One small retaining cap should serve 17 shaft and post ends in the crawler and its reel, so 3,400 a year.

Each shaft end has an M5 thread or an M5 clearance hole on its axis, for a countersunk screw. The cap must overlap bores of up to 14 mm. On the four wheels it also centres the hub, whose bore is 16.1 mm and 8 mm deep. On a chain idler it bears on the inner ring of a 10 x 22 x 6 bearing, whose outer ring comes up flush with the inner one from 18 mm diameter outward, and a cover lies 4.3 mm above the bearing's face.

The screw may pull with 3 kN. On the wheels the shaft ends 0.3 mm below its 12 mm bore's mouth, so the cap bridges that bore. Ten of the places are in sewage and grit.

The hub's bore settles the diameter: 16 mm centres it with 0.1 mm of play. That size also overlaps a 14 mm bore by 1 mm and stays inside the 18 mm at which the idler's outer ring begins.

Thickness is 3.5 mm. The M5 countersink takes 2.85 mm of it and leaves a short straight hole below. Under the idler's cover 0.8 mm stays free. Where the cap bridges a 12 mm bore, 3 kN shears it with 3,000 / (3.14 x 12 x 3.5) = 23 MPa.

I turn it from 316 bar, with the countersink cut in the same chucking, then part it off and face the back. The steel suits the places in sewage, and the reel takes the same cap so that only one is stocked. A 0.6 mm chamfer on the outer edge leads the hub on.

The model, in build123d:

```python
"""End cap."""

from build123d import *

FREE_HOLE = {2: 2.4, 2.5: 2.9, 3: 3.4, 4: 4.5, 5: 5.5, 6: 6.6}  # ISO 273 medium
CAP_T = 3.5
CUT = Mode.SUBTRACT


def spun(points):
    """A solid turned about Z from its half section of (r, z), or (r, z, chamfer) corners."""
    corners = []
    for before, here, after in zip(points[-1:] + points[:-1], points, points[1:] + points[:1]):
        corner = Vector(here[0], 0, here[1])
        toward = [(Vector(p[0], 0, p[1]) - corner).normalized() for p in (before, after)]
        corners += [corner + way * here[2] for way in toward] if len(here) > 2 else [corner]
    return Solid.revolve(Face(Wire.make_polygon(corners)), 360, Axis.Z)


def turned(*points, mode=Mode.ADD):
    add(spun(list(points)), mode=mode)


def sink(places, *points):
    with Locations(*places):
        turned((0, 0), *points, (0, points[-1][1]), mode=CUT)


def countersunk(places, d, depth):
    """For ISO 10642."""
    sink(places, (1.12 * d, 0), (FREE_HOLE[d] / 2, FREE_HOLE[d] / 2 - 1.12 * d), (FREE_HOLE[d] / 2, -depth))


with BuildPart() as cap:
    turned((0, 0), (8, 0), (8, CAP_T, 0.6), (0, CAP_T))
    countersunk([Pos(0, 0, CAP_T)], 5, CAP_T)

result = cap.part
```
